Leads in a 10 mm braided sleeve pass through a folding arm joint on a drone. Each time the arm folds, they are drawn over the metal edge of the joint's bore. This part protects them, one in each half of each joint: 1,440 a year.

Measured from the joint's face, the metal bore is 29 mm in diameter for the first 10 mm, with a 1 mm chamfer at its mouth. It then steps out to 35.1 mm. A 35 mm tube with a 1 mm wall slides into the larger bore from behind, and its end stops 11.5 mm from the face. Nothing may stand out of the face, because the two halves close on each other. The joint works in rain and crop chemicals, and the part must stay in place without maintenance.

Acetal is slippery, takes up little water and moulds well, and 1,440 pieces a year carry a small mould. The part is a short bush with a flange. The flange is 1.5 mm thick and fills the gap between the metal step and the tube's end, so the tube holds the liner without glue or screws.

The bush is 28.8 mm outside and 23.5 mm inside, which leaves the 10 mm sleeve free to move. Its mouth has a 2 mm inner radius, over which the leads slide, and ends 0.3 mm behind the joint's face. Outside and bore each taper by 0.15 mm over the bush for release.

The flange is 34.8 mm in diameter, with one flat 16.6 mm from the axis. The gate's scar sits there, almost 1 mm clear of the metal bore.

CAD program (CadQuery, mm):

```python
"""Hinge liner. z runs from the butting face into the half. The sleeved leads slide over its round mouth as the arm folds."""

import cadquery as cq

TUBE_D = 35
CABLE_BORE = 29
HINGE_SEAT = 10
LINER_WALL, LINER_FLANGE_T, LINER_BACK = 2.5, 1.5, 0.3  # a plastic liner covers each half's bore and edge, held by the tube's end
LINER_FLAT = 16.6  # keeps the gate's scar off the larger metal bore
TUBE_SEAT = HINGE_SEAT + LINER_FLANGE_T

r, end, draft = CABLE_BORE / 2 - 0.1, TUBE_SEAT, 0.15
bore = r - LINER_WALL - draft
section = (
    cq.Sketch()
    .polygon([
        (bore + draft, LINER_BACK),
        (r - draft, LINER_BACK),
        (r, HINGE_SEAT),
        (TUBE_D / 2 - 0.1, HINGE_SEAT),
        (TUBE_D / 2 - 0.1, end),
        (bore, end),
        (bore, HINGE_SEAT),
        (bore + draft, LINER_BACK),
    ])
    .vertices(cq.selectors.NearestToPointSelector((bore + draft, LINER_BACK, 0)))
    .fillet(LINER_WALL - 0.5)
    .reset()
    .vertices(cq.selectors.NearestToPointSelector((bore, end, 0)))
    .fillet(LINER_FLANGE_T - 0.3)
    .reset()
)
liner = cq.Workplane("XZ").placeSketch(section).revolve(360, (0, 0, 0), (0, 1, 0))
liner = liner.cut(
    cq.Workplane("YZ", origin=(LINER_FLAT, 0, 0)).rect(2 * TUBE_D, 2 * TUBE_D).extrude(TUBE_D)
)

result = liner
```
